Background: a welding positioner tilts a cradle with 200 kg of work. This piece joins the cradle to the tilt reducer and ends the tilt. Datum: tilt axis on the reducer's output face; depth counts toward the cradle.

- Reducer: output 110 across, eight M12 threads on an 88 circle from 22.5°, 6 mm pin 44 beside the axis. Its fixed case ends at depth −7. It is greased along the axis through an M8 nipple.
- Cradle: lowered from above onto a level face 60 above the axis; M10 screws at ±42 and ±64, 6 mm dowels at ±27, all at depth 7.5. Its wall begins at depth 21; between ±59 it is open from below up to 57 above the axis, and so passes the heads of the M12 screws, which reach depth 32, and the nipple.
- Stop: a fixed polyurethane ring, 72 across, depth −5 to 20, centred 145.3 below the axis. It must be met 2° past 90° each way, with about 43 kN.
- Torque: 720 N m held, 1,960 peak.
- 400 yearly.

One thick plate can do all three jobs, so the hub is laser cut from 25 mm S235, then milled and drilled. It lies at depth −5 to 20, the same as the ring, so the ring bears over its full width.

The lower edge is an arc of 72 mm about the axis. From it two straight flanks flare out at 40° to the vertical, up to the level top. The ring's centre is (72 + 36) / cos 42° = 145.3 mm from the axis, so a flank meets it at 92°. Contact lies 97 mm along a straight flank of 126 mm, clear of the rounded corner.

A seat 110 across and 5 deep centres the plate on the output and stays 2 mm off the fixed case. At peak torque each M12 carries 1,960 / (8 × 0.044) = 5.6 kN across it, and a hit on the stop can add 43 / 8 = 5.4 kN.

The top edge has M10 threads 18.5 deep in the middle of the plate, with 7.5 mm of steel on each side, and reamed dowel holes. The nipple's thread lies on the axis.

CAD program (FreeCAD, mm):

```python
"""Tilt hub. The tilt axis runs along y at z = 415; the reducer's output face is at y = 224, and depth counts from it toward -y."""

import math
import FreeCAD as App
import Part
from FreeCAD import Vector

TILT_HEIGHT = 415
X, Y, Z = Vector(1, 0, 0), Vector(0, 1, 0), Vector(0, 0, 1)
TILT = Z * TILT_HEIGHT
LEAD_IN = 0.6
PITCH = {3: 0.5, 4: 0.7, 5: 0.8, 6: 1, 8: 1.25, 10: 1.5, 12: 1.75, 16: 2}
TAP_DRILL = {3: 2.5, 4: 3.3, 5: 4.2, 6: 5, 8: 6.8, 10: 8.5, 12: 10.2, 16: 14}
CLEARANCE = {3: 3.4, 4: 4.5, 5: 5.5, 6: 6.6, 8: 9, 10: 11, 12: 13.5, 16: 17.5}
DRILL_POINT = 0.3  # length of a 118 degree point, in diameters
GREASE_THREAD = 8
PIN = (6, 16)


def polar(radius, degrees):
    return radius * math.cos(math.radians(degrees)), radius * math.sin(math.radians(degrees))


def grid(xs, ys, zs):
    return [Vector(x, y, z) for x in xs for y in ys for z in zs]


def blind(point, out, d, depth, drill, drill_depth):
    """A hole of diameter d whose drill goes on behind it; out points away from the metal."""
    way = out * -1
    bore = Part.makeCylinder(d / 2, depth, point, way)
    tail = Part.makeCylinder(drill / 2, drill_depth - depth, point + way * depth, way)
    tip = Part.makeCone(drill / 2, 0, DRILL_POINT * drill, point + way * drill_depth, way)
    return bore.multiFuse([tail, tip])


def tapped(points, out, size, depth):
    return [blind(p, out, size, depth, TAP_DRILL[size], depth + 3 * PITCH[size]) for p in points]


def reamed(points, out, d, depth):
    return [blind(p, out, d, depth, d - 0.2, depth + 1.5) for p in points]


# The tilt's cycloidal reducer
OUTPUT = 110
FACE = 38
OUTPUT_PCD = 88
OUTPUT_SCREW = 12
OUTPUT_SCREWS = 8
OUTPUT_START = 22.5

OUTPUT_PILOT = 5
HUB_FLARE = 40
COLUMN_INNER = 262
TILT_HUB_R = 72
CRADLE_END = COLUMN_INNER - FACE + OUTPUT_PILOT
TILT_HUB = 25
TILT_HUB_TOP = 475
EAR_R = 6
TILT_HUB_INNER, TILT_HUB_MIDDLE = CRADLE_END - TILT_HUB, CRADLE_END - TILT_HUB / 2
HUB_APEX = TILT_HEIGHT - TILT_HUB_R / math.sin(math.radians(HUB_FLARE))  # where its flanks would meet
HUB_EAR = (TILT_HUB_TOP - HUB_APEX) * math.tan(math.radians(HUB_FLARE))

# Outline: a round bottom, flared flanks and rounded ears
ear_z = TILT_HUB_TOP - EAR_R
ear_x = HUB_EAR - EAR_R * math.tan(math.radians(HUB_FLARE)) - EAR_R / math.cos(math.radians(HUB_FLARE))


def spot(x, z, radius, degrees):
    dx, dz = polar(radius, degrees)
    return Vector(x + dx, TILT_HUB_INNER, z + dz)


bottom_left = spot(0, TILT_HEIGHT, TILT_HUB_R, 180 + HUB_FLARE)
bottom = spot(0, TILT_HEIGHT, TILT_HUB_R, 270)
bottom_right = spot(0, TILT_HEIGHT, TILT_HUB_R, -HUB_FLARE)
right_low = spot(ear_x, ear_z, EAR_R, -HUB_FLARE)
right_mid = spot(ear_x, ear_z, EAR_R, (90 - HUB_FLARE) / 2)
right_top = spot(ear_x, ear_z, EAR_R, 90)
left_top = spot(-ear_x, ear_z, EAR_R, 90)
left_mid = spot(-ear_x, ear_z, EAR_R, 180 - (90 - HUB_FLARE) / 2)
left_low = spot(-ear_x, ear_z, EAR_R, 180 + HUB_FLARE)

TILT_HUB_OUTLINE = Part.Wire([
    Part.Arc(bottom_left, bottom, bottom_right).toShape(),
    Part.LineSegment(bottom_right, right_low).toShape(),
    Part.Arc(right_low, right_mid, right_top).toShape(),
    Part.LineSegment(right_top, left_top).toShape(),
    Part.Arc(left_top, left_mid, left_low).toShape(),
    Part.LineSegment(left_low, bottom_left).toShape(),
])

TILT_HUB_POINTS = grid((-64, -42, 42, 64), [TILT_HUB_MIDDLE], [TILT_HUB_TOP])
TILT_HUB_DOWELS = grid((-27, 27), [TILT_HUB_MIDDLE], [TILT_HUB_TOP])
TILT_HUB_FLOOR = TILT + Y * (CRADLE_END - OUTPUT_PILOT)

# Seat for the reducer's output, with a lead-in
TILT_HUB_SEAT = Part.makeCylinder(OUTPUT / 2, OUTPUT_PILOT - LEAD_IN, TILT_HUB_FLOOR, Y).fuse(
    Part.makeCone(OUTPUT / 2, OUTPUT / 2 + LEAD_IN, LEAD_IN, TILT + Y * (CRADLE_END - LEAD_IN), Y))

TILT_HUB_SCREWS = []
for k in range(OUTPUT_SCREWS):
    x, z = polar(OUTPUT_PCD / 2, OUTPUT_START + 360 * k / OUTPUT_SCREWS)
    TILT_HUB_SCREWS.append(Part.makeCylinder(CLEARANCE[OUTPUT_SCREW] / 2, TILT_HUB, Vector(x, TILT_HUB_INNER, TILT_HEIGHT + z), Y))

# The diamond pin that clocks the hub on its reducer, between two of the output's screws
TILT_HUB_PIN = reamed([TILT_HUB_FLOOR - X * (OUTPUT_PCD / 2)], Y, PIN[0], PIN[1] / 2 + 0.5)
# An M8 thread for a nipple or a vent plug
TILT_GREASE_PORT = Part.makeCylinder(GREASE_THREAD / 2, TILT_HUB, TILT + Y * TILT_HUB_INNER, Y)
TILT_HUB_EDGE = tapped(TILT_HUB_POINTS, Z, 10, 18.5) + reamed(TILT_HUB_DOWELS, Z, PIN[0], PIN[1] / 2)

hub = Part.Face(TILT_HUB_OUTLINE).extrude(Y * TILT_HUB)
hub = hub.cut(TILT_HUB_SEAT)
for cutter in TILT_HUB_SCREWS + TILT_HUB_PIN + [TILT_GREASE_PORT] + TILT_HUB_EDGE:
    hub = hub.cut(cutter)

result = hub.removeSplitter()
Part.show(result)
```
